Two of these sit under the mouth of a shielded metal shell, one on each side of its latch, and ground the shell to the lower edge of a panel cut-out 0.65 mm below. Each has a flat strip of floor to itself, from 3.2 to 6.75 mm off the shell's centreline and 7 mm deep from the mouth, with two 0.55 mm dimples, 0.04 mm deep, at 3.9 and 6.0 mm off centre and 0.65 mm behind the mouth. The latch reaches 2.45 mm off centre and dips 1.3 mm at its lip, so nothing may stray into its path. The yearly need is 2,000,000.

A gap of 0.65 mm calls for a tall, soft arch. The part is 0.05 mm spring-temper phosphor bronze foil, nickel plated, and its arch stands about 0.82 mm high once welded, so the panel presses it down by about 0.17 mm.

It is 3.5 mm wide, which fills the flat strip and stays 0.75 mm clear of the latch. One central slit makes two fingers of about 1.5 mm, so each can follow the panel's edge by itself. The slit stops short of the rear edge, where a narrow band joins the fingers and slides back as they flatten. With equal slopes before and behind the crown, this band only touches the shell, and a small error in the bends leaves it hanging. So the free arch is bent 3 degrees further at its crown, which lifts the rear edge 0.15 mm above the floor's underside. Once the front is welded, the shell holds that edge down and the band presses on it. This also lowers the crown by about 0.05 mm, from the 0.77 mm at which it stands when free.

Only the front is fixed, by a laser spot in each of two dimples that nest in the shell's. The outline is symmetric about the slit, so one progressive die makes the part for both sides of the latch. The front corners are rounded to 0.7 mm.

The part in FreeCAD (millimetres):

```python
"""Floor spring. Two fingers under the floor, beside the latch; the dimples of the front band nest in the shell's and are welded.

x = 0 is the shell's mouth, y = 0 the middle of the slit, 4.95 off the shell's centreline, and z = 0 the floor's underside.
The spring is drawn free: its rear band stands above z = 0 until the shell presses it back.
"""

import FreeCAD as App
import Part
from FreeCAD import Vector
from math import cos, radians, tan

BAY_W = 6.4
BAY_R = 0.7
FOIL = 0.05
FOIL_R = 0.3
SPRING_L = 6.75
ARCH_FROM, ARCH_TO = -1.3, -6.45
FLOOR_ARCH_ANGLE, FLOOR_ARCH_R = 24, 3.9  # high, for the cut-out's edge lies 0.65 below the floor
PRELOAD = 3  # degrees that the free arch is bent further at its crown, so that its rear band presses on the shell
ARCH_X = (ARCH_FROM + ARCH_TO) / 2
SLIT = 0.55
SLIT_L = 4.8
WELD_X, WELD_D, WELD_H = -0.65, 0.55, 0.04
FLOOR_WELD_YS = (3.9, 6)
FLOOR_SPRING_Y = sum(FLOOR_WELD_YS) / 2  # one on each side of the latch, and no foil under it, where the tongue comes down
FLOOR_SPAN = FLOOR_SPRING_Y - BAY_W / 2
SPRING_WELDS = [(WELD_X, y - FLOOR_SPRING_Y) for y in FLOOR_WELD_YS]


def fingers(span, angle, crown):
    """An arch of foil, slit into fingers that a rear band ties together."""
    # sharp corners of the two sides of the foil
    arch_z = -FOIL / 2 - (ARCH_X - ARCH_TO) * tan(radians(angle))
    shift = FOIL / 2 * tan(radians(angle / 2))
    rise = FOIL / 2 / cos(radians(angle + PRELOAD / 2))
    lean = rise * tan(radians(PRELOAD / 2))

    def turned(x, z):
        """A corner behind the crown, turned up about it by the preload."""
        x, z, slope = x - ARCH_X, z - arch_z, tan(radians(PRELOAD))
        return ARCH_X + (x + z * slope) * cos(radians(PRELOAD)), arch_z + (z - x * slope) * cos(radians(PRELOAD))

    upper = [turned(ARCH_TO + shift, 0), (ARCH_X + lean, arch_z + rise), (ARCH_FROM - shift, 0)]
    lower = [turned(ARCH_TO - shift, -FOIL), (ARCH_X - lean, arch_z - rise), (ARCH_FROM + shift, -FOIL)]

    corners = [turned(-SPRING_L, 0), *upper, (0, 0), (0, -FOIL), *reversed(lower), turned(-SPRING_L, -FOIL)]
    points = [Vector(x, -span, z) for x, z in corners]
    foil = Part.Face(Part.makePolygon(points + points[:1])).extrude(Vector(0, 2 * span, 0))

    # bends, the inside of the crown before its outside
    upper_radii = (FOIL_R + FOIL, crown, FOIL_R + FOIL)
    lower_radii = (FOIL_R, crown + FOIL, FOIL_R)
    for (x, z), radius in zip(upper + lower, upper_radii + lower_radii):
        corner = Vector(x, 0, z)
        edge = min(foil.Edges, key=lambda e: (e.CenterOfMass - corner).Length)
        foil = foil.makeFillet(radius, [edge])

    r = SLIT / 2
    x1, x2 = ARCH_X - SLIT_L / 2 + r, ARCH_X + SLIT_L / 2 - r
    outline = Part.Wire([
        Part.LineSegment(Vector(x1, -r, -1), Vector(x2, -r, -1)).toShape(),
        Part.Arc(Vector(x2, -r, -1), Vector(x2 + r, 0, -1), Vector(x2, r, -1)).toShape(),
        Part.LineSegment(Vector(x2, r, -1), Vector(x1, r, -1)).toShape(),
        Part.Arc(Vector(x1, r, -1), Vector(x1 - r, 0, -1), Vector(x1, -r, -1)).toShape(),
    ])
    slot = Part.Face(outline).extrude(Vector(0, 0, 2))
    return foil.cut(slot)


def dimple(body, places, diameter, depth, thickness):
    """Raises a round dimple at each place, with walls at 45 degrees; the back of the sheet follows."""
    for x, y in places:
        bump = Part.makeCone(diameter / 2 + depth, diameter / 2, depth, Vector(x, y, 0))
        body = body.fuse(bump).cut(bump.translated(Vector(0, 0, -thickness)))
    return body.removeSplitter()


formed = True

spring = fingers(FLOOR_SPAN, FLOOR_ARCH_ANGLE, FLOOR_ARCH_R)
front_corners = [e for e in spring.Edges if e.CenterOfMass.x > -1e-6 and abs(e.CenterOfMass.y) > 1e-6]
spring = spring.makeFillet(BAY_R, front_corners)
if formed:
    spring = dimple(spring, SPRING_WELDS, WELD_D, WELD_H, FOIL)

result = spring
Part.show(result)
```
